A servo body of 20×40 mm with 2 mm corners needs its underside closed against dust and splashes, with the electronics' heat let out. Heights count from the outer underside: the case above begins at 7.6 mm with a rebate of 18.4×38.4 mm, 2 mm corners and 0.9 deep, and its M2 threads start at 8.5, at (±7.2, ±17.2) from the centre, for countersunk screws that must lie flush. Inside, a 16.7×36.3 mm board with its corners cut off by 4.9 mm lies from 2.2 to 3.0, a round 17 mm motor, whose upright axis is 9.7 mm from the centre and away from the cable, reaches down to 3.2, live terminals reach down to 1.5 and screw heads to 1.4, and a rubber cable grommet with a 6.4×4.3 mm neck, centred at 8.5 in one short wall, where the case above has an opening 6.1 mm wide that ends at 10.5, must be squeezed by 0.3 mm; 3,000 covers are made a year.

Aluminium 6061-T6 spreads the heat, and milling from the block needs no tool of its own at 3,000 a year. The inside and outline are cut first, then the part is turned over for the underside.

The floor is 0.8 mm thick, which leaves 0.7 mm under the live terminals for an insulating film and air. The pocket follows the board's cut corners, so solid metal remains there for the four screws, whose 4.5 mm countersinks take the heads flush. A 1 mm fillet runs round the floor, below the board.

A lip enters the rebate with 0.06 mm of play a side. It is 0.8 high in a rebate of 0.9, so the outer seam closes first, metal to metal. Dry, it would still let splashes creep in, so a film of flange sealant goes on the seam and under the screw heads. The notch for the grommet is 6.1 mm wide and its floor lies at 6.5, which presses the neck against the upper half of the opening as the screws tighten.

The part in FreeCAD (millimetres):

```python
"""Bottom cover."""

import math
import FreeCAD as App
import Part
from FreeCAD import Vector

CASE_W, CASE_L, CORNER_R = 20, 40, 2
LOWER_SEAM = 7.6
FOOT_CHAMFER = 0.3
SMALL_LEAD_IN = 0.2
CASE_CLEAR = 2.2
COVER_SCREW_PITCH, COUNTERSINK_D = (14.4, 34.4), 4.5
ROOM_W, ROOM_L, ROOM_CORNER, ROOM_R = 17.2, 36.8, 5, 3  # room for the electronics
LIP_WALL, LIP_H, LIP_PLAY, LIP_ROOM = 0.8, 0.9, 0.06, 0.1  # the cover's locating lip
COVER_FLOOR = 0.8
FLOOR_FILLET = 1
GROMMET_Z = 8.5
NOSE = (6.4, 4.3)
GROMMET_SQUEEZE = 0.3  # the closed case presses the grommet onto the wires, which relieves them
REBATE_Z = LOWER_SEAM + LIP_H
CABLE_GAP = (NOSE[0] - GROMMET_SQUEEZE, NOSE[1] - GROMMET_SQUEEZE)


def corners(pitch):
    return [(sx * pitch[0] / 2, sy * pitch[1] / 2) for sx, sy in ((-1, -1), (1, -1), (1, 1), (-1, 1))]


COVER_SCREWS = corners(COVER_SCREW_PITCH)


def rounded_face(points, radius):
    """A flat face at z = 0 through the points, with every corner rounded."""
    points = [Vector(x, y, 0) for x, y in points]
    arcs = []
    for i, p in enumerate(points):
        u = (points[i - 1] - p).normalize()
        v = (points[(i + 1) % len(points)] - p).normalize()
        half = u.getAngle(v) / 2
        reach = radius / math.tan(half)
        middle = p + (u + v).normalize() * (radius / math.sin(half) - radius)
        arcs.append((p + u * reach, middle, p + v * reach))
    edges = []
    for i, (start, middle, end) in enumerate(arcs):
        edges.append(Part.Arc(start, middle, end).toShape())
        edges.append(Part.LineSegment(end, arcs[(i + 1) % len(arcs)][0]).toShape())
    return Part.Face(Part.Wire(edges))


def edges_at(shape, z):
    return [e for e in shape.Edges if abs(e.CenterOfMass.z - z) < 1e-4]


def case_outline(inset=0):
    return rounded_face(corners((CASE_W - 2 * inset, CASE_L - 2 * inset)), CORNER_R - inset)


def room_corners(inset=0, back=None):
    """The room for the electronics, with its corners cut off for the cover screws; back ends it square at that y."""
    w, l = ROOM_W / 2 - inset, ROOM_L / 2 - inset
    cut = ROOM_CORNER - inset * (2 - math.sqrt(2))
    side = [(w - cut, -l), (w, cut - l)] + ([(w, l - cut), (w - cut, l)] if back is None else [(w, back)])
    return side + [(-x, y) for x, y in reversed(side)]


def room_outline(inset=0, back=None):
    return rounded_face(room_corners(inset, back), ROOM_R - inset)


def lip_outline(play=0):
    return rounded_face(
        corners((CASE_W - 2 * (LIP_WALL + play), CASE_L - 2 * (LIP_WALL + play))), CORNER_R - play
    )


cover = case_outline().extrude(Vector(0, 0, LOWER_SEAM))
cover = cover.makeChamfer(FOOT_CHAMFER, edges_at(cover, 0))

# Locating lip, which stops short so that the seam closes, and room for the board
lip = lip_outline(LIP_PLAY).translated(Vector(0, 0, LOWER_SEAM)).extrude(Vector(0, 0, LIP_H - LIP_ROOM))
lip = lip.makeChamfer(SMALL_LEAD_IN, edges_at(lip, REBATE_Z - LIP_ROOM))
cover = cover.fuse(lip).removeSplitter()

room = room_outline().translated(Vector(0, 0, COVER_FLOOR)).extrude(Vector(0, 0, REBATE_Z - COVER_FLOOR))
room = room.makeFillet(FLOOR_FILLET, edges_at(room, COVER_FLOOR))
cover = cover.cut(room)

gap_l = CASE_L - ROOM_L + 2
cover = cover.cut(
    Part.makeBox(
        CABLE_GAP[0],
        gap_l,
        CABLE_GAP[1],
        Vector(-CABLE_GAP[0] / 2, -CASE_L / 2 - gap_l / 2, GROMMET_Z - CABLE_GAP[1] / 2),
    )
)

for x, y in COVER_SCREWS:
    cover = cover.cut(Part.makeCylinder(CASE_CLEAR / 2, REBATE_Z, Vector(x, y, 0)))
    # 90 degree countersink, as deep as its radius
    cover = cover.cut(Part.makeCone(COUNTERSINK_D / 2, 0, COUNTERSINK_D / 2, Vector(x, y, 0)))

result = cover.removeSplitter()
Part.show(result)
```
